On a high-pressure grease pump, a hollow bolt clamps a valve block to the end of a pump element. We need the piece that holds the two apart and carries the pressure across the gap.

- The element's end face and the block's face stand 3.5 mm apart.
- Each face has a recess 14 mm across and 2 mm deep, centred on the bolt. A soft-iron sealing ring lies at the bottom of each: 10.2 mm inside, 13.5 mm outside, 1 mm thick.
- The M10 bolt passes through and is tightened to 20 N m, which clamps with about 10 kN.
- Grease at up to 276 bar surrounds the bolt.
- Outdoors, -25 to 70 °C.
- Two in each pump, 4,000 a year.

This short ring is squeezed by the bolt and pushed outward by the grease, and its two ends must seal.

Its length follows from the stack: 3.5 + 2 × 2 - 2 × 1 = 5.5 mm. At each end a flange 13.5 mm across and 1 mm thick covers the whole sealing ring, so the soft iron beds evenly. The flange enters the 14 mm recess with 0.25 mm to spare all round. The bore is 10.2 mm, to pass the M10 bolt, which centres the sleeve to within 0.1 mm.

Between the flanges the sleeve is 12 mm across. That leaves 31.4 mm² of wall, so the clamp gives 10,000 / 31.4 = 318 MPa. The grease adds a hoop stress of 27.6 × 5.1 / 0.9 = 156 MPa. Mild steel, at 235 MPa, would yield. 42CrMo4 bar is sold already tempered to about 30 HRC, so it needs no hardening after turning.

It is turned from that bar. The parted end is ground flat, because it seals too. Paint protects the outside.

The model, in OpenSCAD:

```openscad
// Sleeve.

$fn = 96;

SLEEVE_D = 12;
SLEEVE_GAP = 3.5;
FLANGE_D = 13.5;
FLANGE_T = 1;  // the sleeve's flanges cover its rings, and are sunk with them
SLEEVE_L = SLEEVE_GAP + 2 * FLANGE_T;
BOLT_HOLE = 10.2;

eps = 0.01;

module sleeve() {
    difference() {
        union() {
            cylinder(d = SLEEVE_D, h = SLEEVE_L);
            for (z = [0, SLEEVE_L - FLANGE_T])
                translate([0, 0, z])
                    cylinder(d = FLANGE_D, h = FLANGE_T);
        }
        translate([0, 0, -eps])
            cylinder(d = BOLT_HOLE, h = SLEEVE_L + 2 * eps);
    }
}

sleeve();
```
